Between a caliper's sliding head and the top edge of its beam lies a gap of 1 mm, and this piece must take up the play there, pressing the two apart with about 14 N while sliding along the 3.5 mm wide hardened edge. Taking the lock screw's axis as datum, the head's channel reaches 30 mm forward and 29.5 mm back, where nothing may stand out; the lock screw's 2 mm tip presses at 0 with up to 100 N, and M2 cone-point screws with 0.5 mm tips bear at 22.5 mm either side, the front one also having to carry the piece along. Oil and fine dust reach it, and 100,000 are used a year.

Three screws need flat, solid support, and the spring force has to come from between them. So one strip does both: flat under each screw, with two bows whose crests, 9.5 mm either side of the middle, reach the head's wall.

Phosphor bronze slides well on hardened steel and springs. The strip is 0.3 × 2.8 mm, narrower than the beam's edge, and 59 mm long, flush with the head's rear. Each bow acts as a 15 mm beam held flat at both ends: 7 N at its crest gives 13 Nmm, about 310 MPa, for roughly 0.2 mm of squeeze. It is drawn as fitted; the die bends it that much further.

A 0.9 mm hole takes the front screw's cone and makes the strip travel with the head. A progressive die pierces, bends and cuts it, with inside radii of six thicknesses.

The model, in CadQuery:

```python
"""Gib spring."""

import math

import cadquery as cq

EDGE = 8
GIB_WALL = 9
GIB_T, GIB_W, GIB_L, GIB_FEET = 0.3, 2.8, 59, (2, 17)
GIB_SPAN = 45
GIB_HOLE = 0.9
GIB_RISE = GIB_WALL - EDGE - GIB_T
BEND_RATIO = 6  # inside radius over thickness

GIB_CREST = sum(GIB_FEET) / 2
GIB_MIDDLE = GIB_RISE + GIB_T / 2  # height of the middle line at the crest
slope = math.atan2(GIB_RISE, GIB_CREST - GIB_FEET[0])
foot_shift = GIB_T / 2 * math.tan(slope / 2)
crest_shift = GIB_T / 2 / math.cos(slope)

# Sharp-cornered underside and top of the right half, a constant thickness apart
underside = [
    (GIB_FEET[0] + foot_shift, 0),
    (GIB_CREST, GIB_MIDDLE - crest_shift),
    (GIB_FEET[1] - foot_shift, 0),
    (GIB_L / 2, 0),
]
top = [
    (GIB_FEET[0] - foot_shift, GIB_T),
    (GIB_CREST, GIB_MIDDLE + crest_shift),
    (GIB_FEET[1] + foot_shift, GIB_T),
    (GIB_L / 2, GIB_T),
]
profile = (
    [(-x, z) for x, z in underside[::-1]]
    + underside
    + top[::-1]
    + [(-x, z) for x, z in top]
)


def is_bend(edge):
    """True for the edges across the strip, without those at its two ends."""
    return abs(edge.Center().x) < GIB_L / 2 - 1


def is_inside(edge):
    """True for the edges on the hollow side of a bend."""
    return GIB_T / 2 < edge.Center().z < GIB_MIDDLE


gib = (
    cq.Workplane("XZ", origin=(0, GIB_W / 2, 0))
    .polyline(profile)
    .close()
    .extrude(GIB_W)
)

# Outside, then inside of the bends
gib = (
    gib.edges("|Y")
    .filter(lambda e: is_bend(e) and not is_inside(e))
    .fillet((BEND_RATIO + 1) * GIB_T)
)
gib = (
    gib.edges("|Y")
    .filter(lambda e: is_bend(e) and is_inside(e))
    .fillet(BEND_RATIO * GIB_T)
)

hole = (
    cq.Workplane("XY", origin=(-GIB_SPAN / 2, 0, -GIB_T))
    .circle(GIB_HOLE / 2)
    .extrude(3 * GIB_T)
)

result = gib.cut(hole)
```
